- Front end of a servo motor: it bolts the motor to the machine and carries the front bearing. Stations run rearward from the mounting face.
- Machine: flange FF115, pilot 95 j6, four M8 bolts on a 115 mm circle at 45°.
- Bearing 20 x 52 x 15, from 10 to 25, without end float. A bought bevelled circlip, 52 x 2, for a 56 mm groove with a 15° flank, sits in front of it.
- Motor housing: face at 10.2, register bore 91, eight M4 threads at (±45, ±26.3) and (±26.3, ±45). The joint is sealed with 1.5 mm O-ring cord.
- Coils begin at 28; three pins at radius 43 reach forward to 21.
- Loads: 1,085 N radial on the bearing, 19.8 N m reaction torque.
- Up to 125 °C, IP51; 6,000 a year.

A380 is die-cast, since 6,000 a year pay for a die and the shape is mostly hollow. Four pockets between hub and pilot leave a 3 mm back wall. Four ribs run out to the bolt ears and are cored from behind, so no lump stays thick.

Pilot, mounting face and bearing seat are turned in one chucking, so they run true to each other. The seat is 0.025 mm tight when cold. At 125 °C aluminium outgrows the steel ring by about 52 × 10⁻⁵ × 105 = 0.055 mm and the ring comes loose, so a groove in the seat takes an O-ring that keeps it from creeping. The 15° groove flank lets the circlip wedge the bearing against its shoulder.

The eight screws share the reaction at 52 mm radius, 19.8 / 0.052 / 8 = 48 N each. Their heads sit in notches 6 mm deep, 2 mm below the mounting face. A 5 mm spigot with an O-ring groove centres the housing.

The part in CadQuery (millimetres):

```python
"""Front bell."""

import math
import cadquery as cq

FLANGE = 98
HALF = FLANGE / 2
STOCK = 0.6  # on the machined faces of the castings
DRAFT, DRAFT_IN = 1, 2  # outside and inside of the castings
CLEAR = {3: 3.4, 4: 4.5}
LEAD_IN = 0.6  # chamfer of spigots and bores
SEAT_PLAY = 0.08  # a spigot in its register
CORD_GROOVE_W = 2.1
CORD_GROOVE_DEEP = 1.15
CORD_GROOVE_AT = 1.6
CREEP_GROOVE_DEEP = 1.25  # an O-ring in each bearing seat keeps the outer ring from creeping in the warm aluminium
FLANGE_T, FLANGE_R, BOLT_CIRCLE, BOLT_HOLE = 10.2, 7.5, 115, 10
PILOT_D, PILOT_H, PILOT_BORE, HUB_D = 95, 2.9, 86, 62
PILOT_RELIEF_AT, PILOT_RELIEF, PILOT_RELIEF_FLOOR = 45.3, (23, 35.5), 0.4  # the pilot is set back beside each body screw: radius, angles, station
RIB_W, RIB_H, RIB_PAD_AT, RIB_PAD_SPAN, RIB_PAD_W, EJECTOR_D, EJECTOR_DEEP = 9.5, 2, 40, 14.4, 6.6, 5, 0.3
POCKET_FLOOR, FRONT_WALL = 9, 3
RIB_CORE_AT, RIB_CORE_L, RIB_CORE_W, RIB_CORE_FLOOR = 36, 7.5, 5, 2.5  # ribs and ears are cored from behind
PAD_CORE, EAR_CORE = (39.8, 3, 9), (48.4, 3.2, 6.5)  # radius, width, half angle
SCREW_A, SCREW_B, NOTCH_R, NOTCH_DEEP, NOTCH_SLOPE = 45, 26.3, 4.2, 6, 32  # body screws and their notches
SPIGOT_L, SPIGOT_WALL = 5, 3.7
FRONT_BEARING, FRONT_BEARING_AT = (20, 52, 15, 29.5), 10  # 6304: bore, outside, width, inner ring; the bore also takes the optional 20 x 52 x 7 shaft seal
FRONT_SEAT = FRONT_BEARING[1] - 0.025  # N7
FRONT_SHOULDER_D, FRONT_HUB_END = 45.5, 27.2
CLIP_T = 2
CLIP_GROOVE, CLIP_BEVEL, CLIP_RELIEF = 56, 15, 0.3
FRONT_CREEP_AT = FRONT_BEARING_AT + FRONT_BEARING[2] / 2
FRONT_REGISTER = 91


def tan(degrees):
    return math.tan(math.radians(degrees))


def polar(radius, degrees):
    return radius * math.cos(math.radians(degrees)), radius * math.sin(math.radians(degrees))


def four(x, y):
    return [(x, y), (-x, y), (-x, -y), (x, -y)]


BOLTS = [polar(BOLT_CIRCLE / 2, 45 + 90 * i) for i in range(4)]
REAR_SCREWS = four(SCREW_A, SCREW_B)
FRONT_SCREWS = REAR_SCREWS + four(SCREW_B, SCREW_A)


def half_section(*corners):
    """Corners (r, z) of what is revolved about z."""
    return cq.Workplane("XZ").polyline(corners).close()


def around(tool, start=0):
    """Four copies of a tool about z, the first turned by the start angle."""
    copies = cq.Workplane()
    for i in range(4):
        copies = copies.add(tool.rotate((0, 0, 0), (0, 0, 1), start + 90 * i))
    return copies


def blend(radius, centre_radius, centre_y):
    """Where a fillet leaves a line along x (its x) and meets a circle about the origin (a point)."""
    x = math.sqrt(centre_radius**2 - centre_y**2)
    return x, (x * radius / centre_radius, centre_y * radius / centre_radius)


def spigot_cut(register, reach):
    """What the lathe takes off round a spigot that stands on z = 0: shoulder, seat, O-ring groove, lead-in and end."""
    r, root, groove = (register - SEAT_PLAY) / 2, register / 2 - CORD_GROOVE_DEEP, CORD_GROOVE_AT + CORD_GROOVE_W
    inner, top = register / 2 - SPIGOT_WALL - 1, SPIGOT_L + 2 * STOCK
    return half_section((r, 0), (reach, 0), (reach, top), (inner, top), (inner, SPIGOT_L), (r - LEAD_IN, SPIGOT_L), (r, SPIGOT_L - LEAD_IN),
                        (r, groove), (root, groove), (root, CORD_GROOVE_AT), (r, CORD_GROOVE_AT)).revolve()


def creep_groove(bearing, middle):
    """The groove for the O-ring in a bearing's seat."""
    root, start, end = bearing[1] / 2 + CREEP_GROOVE_DEEP, middle - CORD_GROOVE_W / 2, middle + CORD_GROOVE_W / 2
    return half_section((0, start), (root, start), (root, end), (0, end)).revolve()


def clip_flank(radius):
    """The station of the circlip's bevel, and of its groove's flank, at a radius."""
    return FRONT_BEARING_AT - CLIP_T + (radius - FRONT_BEARING[1] / 2) * tan(CLIP_BEVEL)


def rib_outline(z, lean):
    """The outline at z of the hollow behind a rib along x and its pad, its walls set in by the lean."""
    radius, width, half = PAD_CORE
    inner, outer = radius - width / 2 + lean, radius + width / 2 - lean
    end, side, r = RIB_CORE_AT - RIB_CORE_L / 2 + lean, RIB_CORE_W / 2 - lean, 1.5 - lean
    neck, (x, y) = blend(inner, radius - width / 2 - 0.8, RIB_CORE_W / 2 + 0.8)
    return (
        cq.Workplane(origin=(0, 0, z))
        .moveTo(end + r, -side)
        .lineTo(neck, -side)
        .tangentArcPoint((x, -y), relative=False)
        .tangentArcPoint(polar(inner, -half), relative=False)
        .tangentArcPoint(polar(outer, -half), relative=False)
        .tangentArcPoint(polar(outer, half), relative=False)
        .tangentArcPoint(polar(inner, half), relative=False)
        .tangentArcPoint((x, y), relative=False)
        .tangentArcPoint((neck, side), relative=False)
        .lineTo(end + r, side)
        .tangentArcPoint((end, side - r), relative=False)
        .lineTo(end, r - side)
        .tangentArcPoint((end + r, -side), relative=False)
        .close()
        .val()
    )


def ear_outline(z, lean):
    """The outline at z of the hollow behind an ear on x, its walls set in by the lean."""
    radius, width, half = EAR_CORE
    inner, outer = radius - width / 2 + lean, radius + width / 2 - lean
    return (
        cq.Workplane(origin=(0, 0, z))
        .moveTo(*polar(outer, -half))
        .threePointArc((outer, 0), polar(outer, half))
        .tangentArcPoint(polar(inner, half), relative=False)
        .threePointArc((inner, 0), polar(inner, -half))
        .tangentArcPoint(polar(outer, -half), relative=False)
        .close()
        .val()
    )


def rib_hollows():
    """The hollows behind a rib that lies along x, and behind its ear."""
    top = POCKET_FLOOR + FRONT_WALL + 1
    lean = (top - RIB_CORE_FLOOR) * tan(3)
    return cq.Workplane().newObject(
        [cq.Solid.makeLoft([outline(RIB_CORE_FLOOR, lean), outline(top, 0)], True) for outline in (rib_outline, ear_outline)]
    )


def rib_pocket(nose):
    """The pocket between a rib along x and a rib along y."""
    flank, r = RIB_W / 2, 1.2
    pad_x, pad_y, pad_r = RIB_PAD_AT - RIB_PAD_W / 2, (RIB_PAD_SPAN + RIB_PAD_W) / 2, RIB_PAD_W / 2
    hub_x, hub = blend(HUB_D / 2, HUB_D / 2 + r, flank + r)
    rim_x, rim = blend(PILOT_BORE / 2, PILOT_BORE / 2 - r, pad_y + r)
    return (
        cq.Workplane(origin=(0, 0, nose))
        .moveTo(hub_x, flank)
        .lineTo(pad_x - r, flank)
        .tangentArcPoint((pad_x, flank + r), relative=False)
        .lineTo(pad_x, pad_y - pad_r)
        .tangentArcPoint((pad_x + pad_r, pad_y), relative=False)
        .lineTo(rim_x, pad_y)
        .tangentArcPoint(rim, relative=False)
        .threePointArc(polar(PILOT_BORE / 2, 45), rim[::-1])
        .tangentArcPoint((pad_y, rim_x), relative=False)
        .lineTo(pad_y, pad_x + pad_r)
        .tangentArcPoint((pad_y - pad_r, pad_x), relative=False)
        .lineTo(flank + r, pad_x)
        .tangentArcPoint((flank, pad_x - r), relative=False)
        .lineTo(flank, hub_x)
        .tangentArcPoint(hub[::-1], relative=False)
        .threePointArc(polar(HUB_D / 2, 45), hub)
        .tangentArcPoint((hub_x, flank), relative=False)
        .close()
        .extrude(POCKET_FLOOR - nose, taper=DRAFT_IN)
        .faces(">Z")
        .edges()
        .fillet(0.6)
    )


def front_bell_casting():
    back, nose, wall_back = FLANGE_T + STOCK, -PILOT_H - STOCK, POCKET_FLOOR + FRONT_WALL
    pilot, spigot, bore = PILOT_D / 2 + STOCK, FRONT_REGISTER / 2, FRONT_BEARING[1] / 2
    seat_end, spigot_end, slope = FRONT_BEARING_AT + FRONT_BEARING[2] - STOCK, back + SPIGOT_L, tan(DRAFT_IN)
    flange = cq.Sketch().rect(FLANGE, FLANGE).vertices().fillet(FLANGE_R)
    body = (
        half_section((0, nose), (pilot - 0.1, nose), (pilot, -STOCK), (spigot + STOCK, back), (spigot + STOCK - 0.2, spigot_end), (spigot - SPIGOT_WALL + 0.3, spigot_end),
                     (spigot - SPIGOT_WALL, wall_back), (HUB_D / 2, wall_back), (HUB_D / 2 - (FRONT_HUB_END - wall_back) * slope, FRONT_HUB_END), (0, FRONT_HUB_END))
        .revolve()
        .edges("%CIRCLE")
        .filter(lambda e: abs(e.Center().z - wall_back) < 1e-6)
        .fillet(1)
    )
    bell = cq.Workplane(origin=(0, 0, back)).placeSketch(flange).extrude(-STOCK - back, taper=DRAFT).union(body)
    bell = bell.cut(half_section((0, nose), (bore - 0.3, nose), (bore - 0.3 - (seat_end - nose) * tan(1.5), seat_end), (FRONT_SHOULDER_D / 2, seat_end),
                                 (FRONT_SHOULDER_D / 2 - 0.2, FRONT_HUB_END), (0, FRONT_HUB_END)).revolve())
    # the trough between hub and pilot, and four deep pockets between the ribs
    flare = (PILOT_H + STOCK - RIB_H) / 2 * tan(25)
    bell = bell.cut(half_section((HUB_D / 2 - flare, nose), (PILOT_BORE / 2 + flare, nose), (PILOT_BORE / 2 - flare, -RIB_H), (HUB_D / 2 + flare, -RIB_H)).revolve())
    bell = bell.cut(around(rib_pocket(nose), 45))
    mark = cq.Solid.makeCone(EJECTOR_D / 2, EJECTOR_D / 2 - 0.1, EJECTOR_DEEP)
    marks = (
        cq.Workplane(origin=(0, 0, -RIB_H))
        .pushPoints([(RIB_PAD_AT - 0.3, RIB_PAD_SPAN / 2), (RIB_PAD_AT - 0.3, -RIB_PAD_SPAN / 2)])
        .eachpoint(lambda at: mark.moved(at))
    )
    bell = bell.cut(around(marks, 45))
    bell = bell.cut(around(rib_hollows(), 45))
    # a notch for each body screw, on both sides of each ear
    corner = (SCREW_B + NOTCH_R, SCREW_A - NOTCH_R / tan(45 - NOTCH_SLOPE / 2))
    notch = (
        cq.Sketch()
        .polygon([corner, (corner[0], HALF + 2), (corner[0] - (HALF + 2 - corner[1]) / tan(NOTCH_SLOPE), HALF + 2), corner])
        .vertices("<Y")
        .fillet(NOTCH_R)
    )
    notch_cut = cq.Workplane(origin=(0, 0, NOTCH_DEEP)).placeSketch(notch).extrude(nose - NOTCH_DEEP, taper=-1.5)
    start, end = PILOT_RELIEF
    relief = (
        cq.Sketch()
        .segment(polar(PILOT_RELIEF_AT, start), polar(pilot + 1, start))
        .segment(polar(pilot + 1, end))
        .segment(polar(PILOT_RELIEF_AT, end))
        .arc(polar(PILOT_RELIEF_AT, (start + end) / 2), polar(PILOT_RELIEF_AT, start))
        .assemble()
        .vertices()
        .fillet(0.8)
    )
    relief_cut = cq.Workplane(origin=(0, 0, PILOT_RELIEF_FLOOR)).placeSketch(relief).extrude(nose - PILOT_RELIEF_FLOOR, taper=-3)
    for tool in (notch_cut, relief_cut):
        bell = bell.cut(around(tool)).cut(around(tool.mirror("YZ")))
    # the bolt holes are cast with draft
    cored = cq.Solid.makeCone(BOLT_HOLE / 2 - 0.3, BOLT_HOLE / 2 - 0.9, back + STOCK)
    return bell.cut(cq.Workplane(origin=(0, 0, -STOCK)).pushPoints(BOLTS).eachpoint(lambda at: cored.moved(at)))


pilot, bore, nose, reach = PILOT_D / 2, FRONT_SEAT / 2, -PILOT_H - STOCK, FLANGE
seat_end, root, groove_end = FRONT_BEARING_AT + FRONT_BEARING[2], CLIP_GROOVE / 2, FRONT_BEARING_AT + CLIP_RELIEF
turning = half_section((0, nose), (reach, nose), (reach, 0), (pilot, 0), (pilot, LEAD_IN - PILOT_H), (pilot - LEAD_IN, -PILOT_H), (bore + LEAD_IN, -PILOT_H), (bore, LEAD_IN - PILOT_H),
                       (bore, clip_flank(bore)), (root, clip_flank(root)), (root, groove_end), (bore, groove_end), (bore, seat_end), (0, seat_end)).revolve()
bolt_holes = cq.Workplane().pushPoints(BOLTS).circle(BOLT_HOLE / 2).extrude(2 * FLANGE_T, both=True)
screw_holes = cq.Workplane(origin=(0, 0, NOTCH_DEEP)).pushPoints(FRONT_SCREWS).circle(CLEAR[4] / 2).extrude(FLANGE_T)

result = (
    front_bell_casting()
    .cut(turning)
    .cut(creep_groove(FRONT_BEARING, FRONT_CREEP_AT))
    .cut(spigot_cut(FRONT_REGISTER, reach).translate((0, 0, FLANGE_T)))
    .cut(bolt_holes)
    .cut(screw_holes)
)
```
